Front half of a walking toy robot's pelvis, hung from the chest; both legs slide through it. Datum: x from the middle, y rearward from the joint, z above the floor, in mm. 200,000 a year.

- Rear half meets it at y = 0. z/half width: 50/1.8, 50.7/6.5, 52.8/13.5, 58.2/22.8, 63/26.8, 68/28.7, 76/29.7, 87/29.9.
- Two 2.3 screws come from behind at x ±12.5, z 61.5, through sockets 5.15 wide and 0.8 deep with mouths at y = −5.
- The chest's skirt ends at z = 85.5: half width 29.7, depth 27.2, exponent 3.6, with slots 6.2 x 1.6 at x 0 and ±17, z 87.5.
- Leg tongues, 10 wide and 8 deep, cross the shell at x ±23.2, z 59.8, leaning 42° outward going down. Stroke ±5; feet get pushed sideways.
- A lens with corners x/z ±7.3/63, ±15/75.6, ±12.9/78.3 rests at y = −22.4, on tabs 6 x 1.2 at ±10.3/69.3, turned ±58.5°.

Everything here can be formed along y, so the half is moulded in ABS without slides, with walls of about 2 mm.

A belt from z = 83.3 to 89.3 wraps the chest's skirt with 0.25 mm of room, and three tongues inside it enter the skirt's slots. They carry the pelvis at the top, so two screws low down are enough to close it.

The screw bosses are 5 mm thick and enter the rear half's sockets by 0.8 mm, which lines up the halves before the screws bite.

Each leg opening is 8.8 mm wide at the joint, 0.4 mm more than the tongue on either face, and reaches y = −10.6: half the tongue, the stroke and 0.6 mm. The room is kept small on purpose, because the rim backs the tongue when a foot is pushed sideways.

The lens sits in a recess with a 1.5 mm floor, slotted for its tabs. The raised hip bands and the small dent below are styling.

The part in build123d (millimetres):

```python
"""Pelvis front."""

import math
from bisect import bisect
from functools import cache
from itertools import accumulate
from build123d import *

FRONT = -1
LEFT, RIGHT = 1, -1
ON = "curve"  # an outline's point that lies on a curve; the others are corners
WALL, DRAFT, LEAN, LEAST_DRAFT, FIT = 2, 1, 2, 0.6, 0.1
PILOT_D = 1.8
PILOT_DEPTH = 16
LEAD_IN = 0.3
BOSS_D = 5
SPIGOT = 0.8
TAB_W = 6
TAB_T = 1.2
FACE_FLOOR_T = 1.5
WAIST = (29.7, 27.2, 3.6)
SKIRT_SLOTS, SKIRT_SLOT_Z, SKIRT_SLOT_W = [(-17, 24), (0, 25.3), (17, 24)], (86.8, 88.2), 6  # x and inner depth
PELVIS_ROWS = [(50, 1.8, 1.8, 2), (50.7, 6.5, 7, 2.1), (52.8, 13.5, 14.3, 2.2), (58.2, 22.8, 21.2, 2.5), (63, 26.8, 24, 2.8), (68, 28.7, 25.5, 3), (76, 29.7, 26.4, 3.2), (87, 29.9, 26.7, 3.3)]
BELT_Z, BELT_PROUD, BELT_WALL, BELT_BLEND = (83.3, 89.3), 2, 1.75, 0.7
HIP_BAND, HIP_BAND_H = [(18.5, 76.6), (36, 77.4), (36, 84), (15.5, 84)], 0.8
WAIST_LENS = [(7.3, 63), (15, 75.6), (12.9, 78.3)]
WAIST_LENS_Y = -22.4
WAIST_LENS_TABS = [(10.3, 69.3, 58.5), (-10.3, 69.3, -58.5)]
CROTCH_DENT, DENT_DEPTH = [(2.8, 55.2), (3.3, 59.4)], 0.5
PELVIS_SCREWS = [(12.5, 61.5, -5), (-12.5, 61.5, -5)]
LEG_X = 25.2
TONGUE_W, TONGUE_DEPTH, TONGUE_BEND_Z = 10, 8, (56, 59.5)
THROW = 5
CARRIER_X = 18


def tan(degrees):
    return math.tan(math.radians(degrees))


def polar(length, degrees, start=(0, 0)):
    return start[0] + length * math.cos(math.radians(degrees)), start[1] + length * math.sin(math.radians(degrees))


def bearing(a, b):
    return math.degrees(math.atan2(b[1] - a[1], b[0] - a[0]))


def point(axis, u, v, h):
    """h lies along the axis; u and v are the other two coordinates in their usual order."""
    return Vector({"X": (h, u, v), "Y": (u, h, v), "Z": (u, v, h)}[axis])


def rect(u0, u1, v0, v1):
    return [(u0, v0), (u1, v0), (u1, v1), (u0, v1)]


def bar(u, v, length, width, slant=0):
    return [polar(b * width / 2, slant + 90, polar(a * length / 2, slant, (u, v))) for a, b in ((-1, -1), (1, -1), (1, 1), (-1, 1))]


def flipped(outline, hand=RIGHT):
    return [(hand * p[0], *p[1:]) for p in outline]


def both(half):
    """The symmetric outline of which this is one half."""
    return half + [p for p in flipped(half[::-1]) if p[0]]


def grown(outline, by):
    """The outline moved outward all round."""
    ring = list(zip(outline[-1:] + outline[:-1], outline, outline[1:] + outline[:1]))
    way, out = math.copysign(90, sum(a[0] * b[1] - a[1] * b[0] for a, b, _ in ring)), []
    for a, b, c in ring:
        first = bearing(a, b)
        half = ((bearing(b, c) - first + 180) % 360 - 180) / 2
        out.append((*polar(by if ON in b else by / math.cos(math.radians(half)), first + half - way, b), *b[2:]))
    return out


def rim(outline, spots):
    """Lines, arcs and splines through the spots, from corner to corner of the outline."""
    corners = [k for k, p in enumerate(outline) if ON not in p]
    if not corners:
        return [Edge.make_spline(spots, periodic=True)]
    runs = [(spots + spots)[a : b + 1] for a, b in zip(corners, corners[1:] + [corners[0] + len(spots)])]
    return [Edge.make_line(*r) if len(r) == 2 else Edge.make_three_point_arc(*r) if len(r) == 3 else Edge.make_spline(r) for r in runs]


def ruled(*rims):
    """The solid between rims; the first and last are flat."""
    faces = [Face(Wire(rims[0])), Face(Wire(rims[-1]))]
    for near, far in zip(rims, rims[1:]):
        for a, b in zip(near, far):
            faces.append(Face(Wire.make_polygon([a @ 0, a @ 1, b @ 1, b @ 0])) if a.geom_type == GeomType.LINE else Face.make_surface_from_curves(a, b))
    return Solid(Shell(faces))


def prism(axis, outline, h0, h1, grow=0, draft=DRAFT):
    """The outline at h0, drawn in by the draft toward h1; a negative draft widens it."""
    ends = ((h0, grow), (h1, grow - abs(h1 - h0) * tan(draft)))
    return ruled(*(rim(outline, [point(axis, *p[:2], h) for p in grown(outline, by)]) for h, by in ends))


def post(axis, u, v, h0, h1, d, draft=0):
    """A pin of diameter d at h0, drawn in by the draft toward h1."""
    base, long = Plane(point(axis, u, v, h0), z_dir=point(axis, 0, 0, h1 - h0)), abs(h1 - h0)
    return Solid.make_cone(d / 2, d / 2 - long * tan(draft), long, base) if draft else Solid.make_cylinder(d / 2, long, base)


def bore(axis, u, v, h0, h1, d):
    """A cored hole of diameter d at its mouth h0, which has a lead-in."""
    return post(axis, u, v, h0, h1, d, LEAST_DRAFT).fuse(post(axis, u, v, h0, h0 + math.copysign(2 * LEAD_IN, h1 - h0), d + 2 * LEAD_IN, 45))


def stock(axis, outline, side, inset=0, draft=LEAST_DRAFT):
    """What lies on one side of the parting within the outline: it trims a form, and gives its flat faces their draft."""
    return prism(axis, outline, -side * 0.3 * (inset > 0), side * 45, -inset, draft)


def solid(shape):
    return max(shape.solids(), key=lambda s: s.volume)


def blended(band, radius, ends=(0, 1)):
    """Half of an upright band, with its lower (0) and upper (1) edge rounded."""
    rims = band.edges().filter_by(GeomType.BSPLINE).sort_by(SortBy.LENGTH)[-2:].sort_by(Axis.Z)
    return solid(band).fillet(radius, [rims[end] for end in ends]) if radius else band


def arch(half, depth, full, slope, past, steps):
    """Evenly spaced points (across, high) over a half superellipse that starts past the parting and leans in by slope."""
    high = depth + past
    lean, fine = min(slope * high, half / 2), []
    for k in range(401):
        t = math.pi * k / 400
        rise = math.sin(t) ** (2 / full) if 0 < k < 400 else 0
        fine.append(Vector((half + lean * (past / high - rise)) * math.copysign(abs(math.cos(t)) ** (2 / full), math.cos(t)), high * rise - past))
    run = [0, *accumulate((b - a).length for a, b in zip(fine, fine[1:]))]
    spots = [(bisect(run, s := run[-1] * k / steps) - 1, s) for k in range(1, steps)]
    between = [fine[k] + (fine[k + 1] - fine[k]) * ((s - run[k]) / (run[k + 1] - run[k])) for k, s in spots]
    return [fine[0], *between, fine[-1]], Vector(-lean, high).normalized() * (run[-1] / steps)


def even(rows):
    """Rows at even steps, on curves that pass through the given ones and never overshoot them."""
    steps = [math.hypot(b[0] - a[0], max(abs(v - u) for u, v in zip(a[1:4], b[1:4]))) for a, b in zip(rows, rows[1:])]
    rates = [[(v - u) / h for u, v in zip(a, b)] for a, b, h in zip(rows, rows[1:], steps)]
    slopes = [rates[0], *([2 * p * q / (p + q) if p * q > 0 else 0 for p, q in zip(a, b)] for a, b in zip(rates, rates[1:])), rates[-1]]
    out, count = [], 2 * len(rows) - 2
    for i in range(count):
        s, k = i * sum(steps) / (count - 1), 0
        while k < len(steps) - 1 and s > steps[k]:
            s, k = s - steps[k], k + 1
        t, h = s / steps[k], steps[k]
        out.append([(1 + 2 * t) * (1 - t) ** 2 * a + t * (1 - t) ** 2 * h * p + t * t * (3 - 2 * t) * b + t * t * (t - 1) * h * q for a, b, p, q in zip(rows[k], rows[k + 1], slopes[k], slopes[k + 1])])
    return out


def hull(axis, rows, side, inset=0):
    """One half of a smooth upright body, pulled along the axis. Rows: height, from and to along the parting, depth, fullness."""
    rows, past, wires = even(rows), 0.8 + inset / 4, []
    for k, (z, u0, u1, depth, full) in enumerate(rows):
        a, b = rows[max(k - 1, 0)], rows[min(k + 1, len(rows) - 1)]
        tilts = [math.atan2(way * (b[i] - a[i]), b[0] - a[0]) for i, way in ((1, -1), (2, 1), (3, 1))]
        rise = inset * (math.sin(tilts[0]) + math.sin(tilts[1]) + 2 * math.sin(tilts[2])) / 4
        less = [(inset - rise * math.sin(t)) / math.cos(t) for t in tilts]
        u0, u1, depth, z = u0 + less[0], u1 - less[1], depth - less[2], z + rise
        spots, way = arch((u1 - u0) / 2, depth, full, tan(LEAN) / max(min(map(math.cos, tilts[:2])), 0.3), past, 12)
        spots = [point(axis, (u0 + u1) / 2 + p.X, z, side * p.Y) for p in spots]
        curve = Edge.make_spline(spots, [point(axis, way.X, 0, s * side * way.Y) for s in (1, -1)], parameters=list(range(13)), scale=False)
        wires.append(Wire([curve, Edge.make_line(spots[-1], spots[0])]))
    return Solid.make_loft(wires)


def centred(rows):
    return [(z, -half, half, depth, full) for z, half, depth, full in rows]


def upright(section, z0, z1):
    return [(z0, *section), (z1, *section)]


def reach(form, axis, u, v, side):
    """Where the form's outside lies along the axis."""
    hits = form.find_intersection_points(Axis(point(axis, u, v, 0), point(axis, 0, 0, 1)))
    return side * max(side * p.dot(point(axis, 0, 0, 1)) for p, _ in hits)


def bosses(axis, screws, side):
    """Bosses from the wall on that side to the joint, where each enters its well's socket."""
    return [post(axis, u, v, h - side * SPIGOT, side * 40, BOSS_D, -LEAST_DRAFT) for u, v, h in screws]


def pilots(axis, screws, side, room):
    return [bore(axis, u, v, h - side * SPIGOT, side * min(side * reach(room, axis, u, v, side), side * h - SPIGOT + PILOT_DEPTH), PILOT_D) for u, v, h in screws]


def tab_slots(places, y0, y1):
    return [prism("Y", bar(x, z, TAB_W, TAB_T, slant), y0, y1, FIT, 0) for x, z, slant in places]


def skirt_slots(side, grow):
    return [prism("Y", rect(x - SKIRT_SLOT_W / 2, x + SKIRT_SLOT_W / 2, *SKIRT_SLOT_Z), side * (y - 40 * grow), side * 32, grow, 0) for x, y in SKIRT_SLOTS]


@cache
def hips(side, inset=0):
    return hull("Y", centred(PELVIS_ROWS), side, inset)


def waist_lens_seat(grow=0):
    return prism("Y", both(WAIST_LENS), WAIST_LENS_Y + grow, -32, grow + FIT, -DRAFT)


@cache
def pelvis_form(side, inset=0):
    belt = hull("Y", centred(upright(WAIST, 80, 95)), side, inset * BELT_WALL / WALL - BELT_PROUD) & stock("Y", rect(-40, 40, BELT_Z[0], BELT_Z[1] + 2 * inset), side, inset)
    form = (hips(side, inset) & stock("Y", rect(-40, 40, 40, BELT_Z[0] + 1 + 2 * inset), side, inset)) + blended(belt, 0 if inset else BELT_BLEND)
    return solid(form - waist_lens_seat(inset * FACE_FLOOR_T / WALL)) if side == FRONT else form


def hip_bands(side):
    return (hips(side, -HIP_BAND_H) & Compound([prism("Y", flipped(HIP_BAND, hand), 0, side * 32, draft=LEAST_DRAFT) for hand in (LEFT, RIGHT)])).solids()


def tongue_line(depth=0):
    """The inner face of the left leg's tongue, from its top down into the leg, or a line so far outside it."""
    top, upper, lower, end = (CARRIER_X, 120), (CARRIER_X, TONGUE_BEND_Z[1]), (LEG_X - TONGUE_DEPTH / 2, TONGUE_BEND_Z[0]), (LEG_X - TONGUE_DEPTH / 2, 20)
    rise = depth * tan((bearing(upper, lower) + 90) / 2)
    return [(x + depth, z + rise) for x, z in (top, upper, lower, end)]


def hip_slots(side):
    """Their rims back the tongues when a foot is pushed sideways."""
    _, upper, lower, _ = tongue_line(TONGUE_DEPTH / 2)
    outline = bar(*polar(3, bearing(lower, upper), lower), 9, TONGUE_DEPTH + 8 * FIT, bearing(upper, lower))
    return [prism("Y", flipped(outline, hand), -side, side * (TONGUE_W / 2 + THROW + 0.6)) for hand in (LEFT, RIGHT)]


room, posts = pelvis_form(FRONT, WALL), bosses("Y", PELVIS_SCREWS, FRONT)
with BuildPart() as pelvis:
    add([pelvis_form(FRONT), *hip_bands(FRONT)])
    add(prism("Y", both(CROTCH_DENT), -12, -30, draft=-DRAFT) - hips(FRONT, DENT_DEPTH), mode=Mode.SUBTRACT)
    add(room.cut(*posts, *skirt_slots(FRONT, 0)), mode=Mode.SUBTRACT)
    add([*hip_slots(FRONT), *pilots("Y", PELVIS_SCREWS, FRONT, room), *tab_slots(WAIST_LENS_TABS, WAIST_LENS_Y - 0.5, WAIST_LENS_Y + 2)], mode=Mode.SUBTRACT)

result = pelvis.part
```
